Inside the quadrotor's square column, two battery packs stand side by side between a lower and an upper shelf. One design should serve for both.

The column is 62 mm square inside, with 1.5 mm walls. Taking its centre as datum:

- The front wall has a slot 1.7 mm high for a tab 16 mm long, centred.
- Each side wall has a 1.7 mm slot, open at the back edge, that runs from 31 mm to 22 mm behind the centre.
- The back wall has a large window between the shelves and no slots for them, so it gives no support.

The shelf goes in from the back after the other three walls are bonded, and is then glued. The packs together cover 34 mm across by 50 mm front to back and weigh 430 g. A hard landing at 130 m/s² makes that 56 N. Keep it light. Quantity: 20 a year.

Three walls are already standing when this part arrives, so it has to slide. It is a plate 61.8 mm wide and 62 mm deep, with one 16 mm tab at the front and a 6 mm ear on each side, 25 mm behind the centre. The ears run along the open slots until the tab enters the front wall, and the shelf then lies on three points. A body the full 62 mm wide would have no play between walls 62 mm apart and might jam on the way in, so this one stops 0.1 mm short of the wall at each side edge. The ears still reach the walls' outer faces.

Glass-epoxy laminate 1.5 mm thick fits the 1.7 mm slots with room for epoxy. It is routed from sheet. Small round reliefs beside the tab and ears let them seat fully despite the cutter's radius, and 0.4 mm chamfers lead them in.

Four 18 mm windows take out about a third of the area. They leave a cross 14 mm wide under the packs. The strip through two windows is 61.8 − 36 = 25.8 mm wide, but the front tab bears on its middle limb, so the 14 mm there take nearly all the bending. The packs press with 56 / 50 = 1.12 N/mm, and the tab carries 25 N of it. At the windows' inner edge, 24 mm from the tab, the moment is 25 × 24 − 1.12 × 18² / 2 = 419 N mm, and the limb sees 419 / 5.25 = 80 MPa. The weaker grades of phenolic laminate break at about 100 MPa, which leaves too little in hand. Epoxy along the whole front and side edges would not cure that, because the back edge stays free. The 6 mm strip there still takes about half of the rear pack's 28 N from the middle limb, 7 N toward each side wall, and sees 7 × 24 / 2.25 = 75 MPa. The shelf is therefore routed from glass-epoxy laminate instead of phenolic, also 1.5 mm thick, which breaks at about 340 MPa, four times what the limb sees. That adds some 2 g.

CAD program (CadQuery, mm):

```python
"""Shelf, routed from glass-epoxy laminate."""

import cadquery as cq

THIN = 1.5
RELIEF = 1.7  # notch at a tab's root, for the cutter
COLUMN = 65
INSIDE = COLUMN - 2 * THIN
SIDE_PLAY = 0.1  # at each side edge, so that the shelf slides in between the bonded walls
TAB, TAB_LEAD = 16, 0.4
EAR_Y, EAR_L = 25, 6  # the shelves slide in from the back, each on two ears and its front tab
WINDOW_R = 3.5

side = INSIDE / 2 - SIDE_PLAY
ear_front, ear_back = EAR_Y - EAR_L / 2, EAR_Y + EAR_L / 2

# The column's inside square, less the play at its sides, with the front tab and an ear for each side wall
shelf = (
    cq.Workplane("XY")
    .moveTo(0, -COLUMN / 2)
    # half of the front tab, with its lead-in and the cutter relief at its root
    .lineTo(TAB / 2 - TAB_LEAD, -COLUMN / 2)
    .lineTo(TAB / 2, -COLUMN / 2 + TAB_LEAD)
    .lineTo(TAB / 2, -INSIDE / 2)
    .threePointArc(
        (TAB / 2 + RELIEF / 2, -INSIDE / 2 + RELIEF / 2),
        (TAB / 2 + RELIEF, -INSIDE / 2),
    )
    .lineTo(side, -INSIDE / 2)
    # the ear, between its two reliefs
    .lineTo(side, ear_front - RELIEF)
    .threePointArc((side - RELIEF / 2, ear_front - RELIEF / 2), (side, ear_front))
    .lineTo(COLUMN / 2 - TAB_LEAD, ear_front)
    .lineTo(COLUMN / 2, ear_front + TAB_LEAD)
    .lineTo(COLUMN / 2, ear_back - TAB_LEAD)
    .lineTo(COLUMN / 2 - TAB_LEAD, ear_back)
    .lineTo(side, ear_back)
    .threePointArc((side - RELIEF / 2, ear_back + RELIEF / 2), (side, ear_back + RELIEF))
    .lineTo(side, INSIDE / 2)
    .lineTo(0, INSIDE / 2)
    .mirrorY()
    .extrude(THIN)
)

windows = (
    cq.Workplane("XY")
    .rarray(32, 32, 2, 2)
    .rect(18, 18)
    .extrude(THIN)
    .edges("|Z")
    .fillet(WINDOW_R)
)

result = shelf.cut(windows)
```
